- Turns a piston's stroke of 19.2 mm into 12 mm of travel for each of two opposed gripper jaws, both opening and closing.
- Datum: middle of the wedge's lower face; z up, jaws along ±x, mm.
- Each jaw has a T-slot leaning 32 degrees from z, wider apart at the top. Square to the slot, its hooks lie from 15 to 20 from the datum and its floor at 25. The slot is 20.5 wide, the gap between the hooks 11.6. A grease channel as wide as that gap, 0.8 deep, runs along the middle of the floor.
- Rod: 13.95 diameter, from above, its end at z 8, with an M8 thread. Its last 2 mm taper to 12.5 diameter.
- The chamber is 32 high, so stroke and wedge together must stay below that. It is as wide, its corners along x rounded to 8. A 16 hole in its floor, 3.96 deep, lies under the rod.
- The rod pushes 1,570 N and pulls 1,450 N. One jaw may take it all.
- Grease; 600 a year.

The chamber allows 32 - 19.2 = 12.8, so the wedge is 12 high and clears both ends by 0.4, or by 0.25 at its long edges, where the chamber's corners curve in.

Each flank carries a T-head, 20 wide on a neck of 10, which pushes on the slot's floor and pulls on its hooks. The head is 4.94 thick, 0.03 short of the slot on each ramp. With the whole push on one jaw and a friction of 0.1, the ramp sees 1,570 / 0.615, about 2,550 N, over two faces of some 3.7 x 12.4. That is 28 MPa, sliding, so I use 16MnCr5, milled from flat bar, case-hardened, with the ramps ground. A small flare at the top of the grooves leads the hooks in.

The rod sits in a ground socket 4 deep. From below, a counterbore takes part of the M8 screw's head and leaves a web of 3.8 to clamp. The roots of both are rounded to about 0.76, because sharp ones could crack in the quench.

The part in CadQuery (millimetres):

```python
"""Wedge. The origin is the middle of its tip."""

import math
import cadquery as cq

RAMP = 32  # from the piston's axis
COS, TAN = (f(math.radians(RAMP)) for f in (math.cos, math.tan))
ROD_BORE = 14  # H7, the socket for the rod
WEDGE_H = 12
WEDGE_L = 72  # trims the heads to a lead-in
WEDGE_W = 20
WEDGE_CHAMFER = 0.5
NECK_W = 10
CORE = 14
HOOK_T = 5
HOOK_GAP = 1
TEE_T = 5
TEE_PLAY = 0.03  # on each ramp
TEE_LEAD = 0.8  # height of the lead-in for the hooks
TEE_LEAD_ANGLE = 30  # from the ramp
GROOVE_R = 0.762  # of a stock cutter
TEE_IN = CORE + HOOK_GAP + HOOK_T
TEE_OUT = TEE_IN + TEE_T
WEDGE_SOCKET = 4  # for the rod, whose lead-in clears its root
WEDGE_HOLE = 8.4
WEDGE_BORE_D = 14.5  # for the head of an ISO 4762 M8
WEDGE_BORE_DEPTH = 4.2


def socket(d, depth):
    """A cutter for a flat socket down from the origin, with a chamfered mouth and a rounded root."""
    r = d / 2
    outline = [(0, 0), (r + WEDGE_CHAMFER, 0), (r, -WEDGE_CHAMFER), (r, -depth), (0, -depth)]
    return (
        cq.Workplane("XZ")
        .polyline(outline)
        .close()
        .revolve(360, (0, 0, 0), (0, 1, 0))
        .faces("<Z")
        .edges()
        .fillet(GROOVE_R)
    )


def on_ramp(distance, z):
    """The point (x, z) of one of the wedge's right ramps at a height over its tip."""
    return distance / COS + z * TAN, z


def wedge_outline():
    """Corners (x, z) of the wedge's right half, from the tip up."""
    x, _ = on_ramp(TEE_OUT - TEE_PLAY, 0)
    return [(x, 0), (WEDGE_L / 2, (WEDGE_L / 2 - x) / TAN), (WEDGE_L / 2, WEDGE_H)]


def groove_outline(past=0):
    """Corners (x, z) of the groove behind the right T-head, which flares at the top; it runs out past both faces."""
    x, z = on_ramp(TEE_IN + TEE_PLAY, WEDGE_H - TEE_LEAD)
    flare = (TEE_LEAD + past) * math.tan(math.radians(RAMP + TEE_LEAD_ANGLE))
    return [
        on_ramp(CORE, -past),
        on_ramp(TEE_IN + TEE_PLAY, -past),
        (x, z),
        (x + flare, WEDGE_H + past),
        on_ramp(CORE, WEDGE_H + past),
    ]


groove = (
    cq.Workplane("XZ")
    .workplane(offset=NECK_W / 2)
    .polyline(groove_outline(past=2))
    .close()
    .extrude(WEDGE_W)
    .faces(">Y")
    .edges()
    .fillet(GROOVE_R)
    .mirror("XZ", union=True)
    .mirror("YZ", union=True)
)

wedge = (
    cq.Workplane("XZ")
    .polyline(wedge_outline() + [(-x, z) for x, z in reversed(wedge_outline())])
    .close()
    .extrude(WEDGE_W / 2, both=True)
)

# Four slanted grooves leave a T-head on each flank
wedge = wedge.cut(groove).faces("<Y or >Y").edges().chamfer(WEDGE_CHAMFER)

# Socket for the rod and counterbore for its screw, their roots rounded for the quench
wedge = (
    wedge.cut(socket(ROD_BORE, WEDGE_SOCKET).translate((0, 0, WEDGE_H)))
    .cut(socket(WEDGE_BORE_D, WEDGE_BORE_DEPTH).rotate((0, 0, 0), (1, 0, 0), 180))
    .cut(cq.Workplane("XY").circle(WEDGE_HOLE / 2).extrude(WEDGE_H))
)

result = wedge
```
